Three cables and tubes pass side by side, in a row 20.5 mm wide, through the hollow gear of a robot joint that swings ±170°. This part stands still and keeps them off the turning steel. It mounts on a gear case with a 30 mm hole and two M3 threads 39 mm apart across it; at one of the two joints that use the part, the mounting face lies in a recess 48 mm in diameter. Measured from that face, the gear's 32 mm bore ends 37.5 mm down at one joint and 38 mm at the other. The joint is greased but must shed no particles. Make 800 a year, all alike.

One sleeve has to serve both joints, so its length follows the shorter one: 37.5 mm lines that gear's bore completely and ends 0.5 mm short in the other. It is turned from acetal rod, which is smooth against cable sleeves and doesn't mind grease.

The outside is 29.8 mm in diameter, an easy fit in the case. That leaves 1.1 mm to the turning gear. The bore is 26 mm, so the 20.5 mm row has room to shift as the joint swings, and the wall is still 1.9 mm. Both mouths are chamfered, 1.2 mm at the flange and 0.6 mm at the far end, so that no sharp edge rubs the cables.

A flange 46 mm in diameter and 2 mm thick fits the recess and takes two M3 screws in 3.4 mm holes, drilled in a jig.

The part in CadQuery (millimetres):

```python
"""Cable guide."""

import cadquery as cq

CLEARANCE = {2: 2.4, 2.5: 2.9, 3: 3.4, 4: 4.5, 5: 5.5, 6: 6.6, 8: 9}

GUIDE_D = 30
GUIDE_FLANGE = (23, 2)
GUIDE_SCREWS = [(0, 19.5), (0, -19.5)]

CABLE_GUIDE = [
    (13, -37.5),
    (GUIDE_D / 2 - 0.1, -37.5),
    (GUIDE_D / 2 - 0.1, 0),
    (GUIDE_FLANGE[0], 0),
    GUIDE_FLANGE,
    (13, GUIDE_FLANGE[1]),
]


def make_cable_guide():
    inner, outer = cq.selectors.RadiusNthSelector(0), cq.selectors.RadiusNthSelector(-1)
    return (
        cq.Workplane("XZ")
        .polyline(CABLE_GUIDE)
        .close()
        .revolve(360, (0, 0), (0, 1))
        .faces("<Z").edges(inner).chamfer(0.6)
        .faces("<Z").edges(outer).chamfer(0.5)
        .faces(">Z").edges(outer).chamfer(0.4)
        .faces(">Z").edges(inner).chamfer(1.2)
        .faces(">Z").workplane(origin=(0, 0, 0))
        .pushPoints(GUIDE_SCREWS)
        .hole(CLEARANCE[3], GUIDE_FLANGE[1])
    )


result = make_cable_guide()
```
